- Fixed axle of a conveyor roller that must lift out of an intact frame. 4200 a year.
- Datum: the roller's middle. Its bearings have hexagon bores, 17.6 mm across flats, from 591.2 to 621.2 mm on each side.
- Rails: 5.7 mm thick, with hexagon holes of 18.3 mm, flats horizontal. Inner faces at 625.5 mm (free rail) and 622.5 mm (chain rail). Seen from above, they stand 4.2 degrees off square to the axle, which leaves the roller, with bearing races 28 mm across, 3.5 mm of end play between them.
- Pressed in from the free rail, the axle moves 15 mm toward the chain rail and no further. Its free end is then within the bearing.
- A spring, 22 mm inside, returns it with 24 to 35 N. It sits between the chain-end bearing and a 2 mm notched washer, and is 64 mm long at rest.
- Load: 200 kg at one end of the roller, 1.96 kN on one bearing.
- Dry, dusty hall.

Cold drawn hexagon, 17.46 mm across flats, fits the bearings and rails as it is sold and can't turn in them. So the S235 bar is only sawn, chamfered, oiled and staked.

At 1270 mm long, each end stands at least 9 mm past its rail's inner face, wherever the roller sits in its play. Pressed in 15 mm, the free end lies 620 mm from the middle, 1.2 mm inside the bearing's face. The chamfers help the ends find their holes.

Three pairs of stakes replace grooves and rings. One backs the spring's washer, one stops the axle at rest on the free-end bearing, and one ends the 15 mm of travel. They measure 19.9 mm across, too big for the bearing's bore but clear of the spring. The travel pair lies inside the spring, on flats turned by 60 degrees, where the washer's notches pass it.

With the load at the free end, 1.96 kN × 22 mm bends the dented section of about 550 mm³ to about 80 MPa.

The part in build123d (millimetres):

```python
"""Axle. Three pairs of stakes, each pushed up from a dent: one carries the spring's washer, two end the travel on the bearings."""

from build123d import *

IN = 25.4
BETWEEN_RAILS = 49 * IN  # measured square to the rails, not along the skewed axle
TUBE_L = 1226
RACE_OUT = 8.2
RACE_L = 30
RACE_IN_X = TUBE_L / 2 + RACE_OUT - RACE_L
AXLE_AF = 11 / 16 * IN
AXLE_L = BETWEEN_RAILS + 1 * IN
AXLE_TIP_D, AXLE_TRAVEL = 15.5, 15  # a sprung axle is pressed in from the free rail, where nothing stands before it
STAKE_L, STAKE_W, STAKE_H, STOP_TURN = 4, 5, 1.2, 60
SPRING_L = 64
AXLE_WASHER_T = 2
SPRING_SEAT_X = SPRING_L - RACE_IN_X
LOW = (Align.CENTER, Align.CENTER, Align.MIN)
HIGH = (Align.CENTER, Align.CENTER, Align.MAX)


def outline(*corners):
    """A face through the corners, whichever way round they are given."""
    turn = sum(a[0] * b[1] - b[0] * a[1] for a, b in zip(corners, corners[1:] + corners[:1]))
    with BuildSketch() as face:
        Polygon(*(corners if turn > 0 else corners[::-1]), align=None)
    return face.sketch


def hexagon(flats):
    with BuildSketch() as face:
        RegularPolygon(flats / 2, 6, major_radius=False)
    return face.sketch


def axle_bar():
    """The axle before it is staked; its chamfered ends find the holes in the rails."""
    end, tip = AXLE_L / 2, AXLE_TIP_D / 2
    with BuildPart() as part:
        extrude(Plane.YZ * hexagon(AXLE_AF), end, both=True)
        revolve(outline((-end, 0), (end, 0), (end, tip), (end - tip, 2 * tip), (tip - end, 2 * tip), (-end, tip)), Axis.X, mode=Mode.INTERSECT)
    return part.part


with BuildPart() as part:
    add(axle_bar())
    for face, inward, turn in ((SPRING_SEAT_X + AXLE_WASHER_T, 1, 0), (RACE_IN_X, -1, 0), (AXLE_TRAVEL - RACE_IN_X, 1, STOP_TURN)):
        with Locations([Rot(turn + side, 0, 0) * Pos(face + inward * STAKE_L / 2, 0, AXLE_AF / 2) for side in (0, 180)]):
            Box(STAKE_L, STAKE_W, STAKE_H, align=LOW)
            with Locations((inward * STAKE_L, 0)):
                Box(STAKE_L, STAKE_W, STAKE_H, align=HIGH, mode=Mode.SUBTRACT)

result = part.part
```
